Two of these springs lie side by side in a pocket 76 mm long with 2.5 mm corner radii, each in its own thin, flexible sleeve, and finger rings are pinched between them. Measured from the sleeve's inner floor and the middle of its length, the room inside is 6.75 mm wide, 8 mm high and 75.5 mm long, with top corners rounded to 2.5 mm; the sleeves must stay pressed together at rest, even when the pocket widens by 0.2 mm in a damp season. A ring's band, 1 to 6 mm wide, pushes each spring back by half its width and should be pressed with about 0.3 N on a buried flank of 19 to 44 mm², but not much harder, since the tray is light; 10,000 springs are needed a year.

The spring has to give 3 mm within a width of 6.75 mm and press only lightly, which suits soft polyurethane sponge. I make it 7.5 mm wide, so the sleeve squeezes it by 10% and the pair stays shut; a pocket 0.2 mm wider takes back only 0.1 mm from each. Behind a 6 mm band it is down to 3.75 mm, half its free width.

At about 8 kPa it presses 0.35 N on a 44 mm² flank, but only 0.15 N on 19 mm². Thin bands fall short; a stiffer sponge would grip wide ones too hard.

The strip is cut from 8 mm sheet with a band knife, tilted for the two 1.8 mm bevels that lie close to the sleeve's rounded top corners. All cuts are straight, so no mould is needed. At 73 mm long, its square ends stop 1.5 mm short of the pocket's ends, where the corner radius has all but run out.

CAD program (CadQuery, mm):

```python
"""Long core. The foam strip, drawn a few tenths into the flanks of its cover, on which it presses."""

import cadquery as cq

LONG_POCKET = 76
CORE_WIDTH, CORE_HEIGHT = 7.5, 8  # the room in a fitted cover is 0.75 narrower: 10% squeeze shuts the crease
CORE_BEVEL = 1.8
CORE_GAP = 1.5  # a core's square end stops short of the pocket's round corner, under the cover
pocket = LONG_POCKET

result = (
    cq.Workplane("XY")
    .box(pocket - 2 * CORE_GAP, CORE_WIDTH, CORE_HEIGHT, centered=(True, True, False))
    .edges("|X and >Z")
    .chamfer(CORE_BEVEL)
)
```
